The anode of our ion source unplugs by hand. This contact stays in the body and passes it up to 5 A at 300 V. Datum: the top face of an earthed support ring.

From above comes a 3.06 mm round pin with a 1 mm chamfered nose, its tip 15.7 mm above the ring. It should engage at least 4 mm and pull out with 2 to 20 N.

The contact stands in a ceramic bush. The bush has a hexagon cup 7.2 mm across flats and 1.5 mm deep, its bottom 2 mm above the ring, and a 3.3 mm bore. Below the cup's bottom, 13.3 mm of ring, ceramic, washer, lug and two M3 nuts must go on, including 0.2 mm of end play for self-alignment. Nothing may turn while the nuts are tightened.

An earthed floor lies 23.2 mm above the ring; keep 0.9 mm or more from it. Surroundings are near 500 °C, in vacuum. We need 150 a year.

Heat decides the metal: the contact must still grip near 500 °C, where copper alloys go soft. Nickel alloy 625 stays springy. It conducts poorly, but 5 A through about 4 mΩ makes only 0.1 W.

It is turned from 7 mm hexagon bar. The hexagon left in the middle drops into the bush's cup and takes the nuts' torque. The M3 stud below is 14 mm long, 0.7 mm more than its stack.

The socket is bored to 3 mm and slit last into four fingers, 13.5 mm long and 4.5 mm across outside. The pin spreads each by 0.03 mm. It bears about 8.7 mm from their root, so the stress is roughly 3 x 205,000 x 0.57 x 0.03 / 8.7² = 140 MPa, well within the alloy's elastic range.

The mouth stands 21.5 mm above the ring. That gives 5.8 mm of engagement and 1.7 mm to the floor. The slits also vent the bore.

CAD program (FreeCAD, mm):

```python
"""Anode socket, drawn upside down: z = 0 is its mouth, 21.5 above the ring's top face, and z runs down to the stud."""

import math

import FreeCAD as App
import Part
from FreeCAD import Vector

EDGE = 0.3
LEAD_IN = 0.5
SOCKET_BORE = 3
FINGER_D, FINGER_L, SLIT_W, SLIT_L, SOCKET_DEPTH = 4.5, 14, 0.5, 13.5, 15
COLLAR_AF = 7
STUD_L = 14
SOCKET_L = 19.5


def drilled(d, depth):
    """The room of a blind hole with its drill point, from z = 0 upward."""
    hole = Part.makeCylinder(d / 2, depth)
    point = Part.makeCone(d / 2, 0, 0.3 * d, Vector(0, 0, depth))
    return hole.fuse(point)


def hexagon(flats, height):
    radius = flats / 2 / math.cos(math.radians(30))
    corners = [Vector(radius * math.cos(math.radians(60 * i)),
                      radius * math.sin(math.radians(60 * i)), 0) for i in range(6)]
    profile = Part.Face(Part.makePolygon(corners + corners[:1]))
    return profile.extrude(Vector(0, 0, height))


def spring_fingers(piece, bore, depth, length):
    """Bores the lower end of the piece, and slits it into four fingers."""
    piece = piece.cut(drilled(bore, depth))
    piece = piece.cut(Part.makeCone(bore / 2 + EDGE, bore / 2, EDGE))
    piece = piece.cut(Part.makeBox(2 * bore, SLIT_W, length, Vector(-bore, -SLIT_W / 2, 0)))
    piece = piece.cut(Part.makeBox(SLIT_W, 2 * bore, length, Vector(-SLIT_W / 2, -bore, 0)))
    return piece.removeSplitter()


stud = Part.makeCylinder(3 / 2, STUD_L, Vector(0, 0, SOCKET_L))
top_rim = [e for e in stud.Edges if abs(e.CenterOfMass.z - SOCKET_L - STUD_L) < 0.001]
stud = stud.makeChamfer(LEAD_IN, top_rim)

fingers = Part.makeCylinder(FINGER_D / 2, FINGER_L)
collar = hexagon(COLLAR_AF, SOCKET_L - FINGER_L).translated(Vector(0, 0, FINGER_L))

socket = collar.multiFuse([stud, fingers]).removeSplitter()
socket = spring_fingers(socket, SOCKET_BORE, SOCKET_DEPTH, SLIT_L)

result = socket
Part.show(result)
```
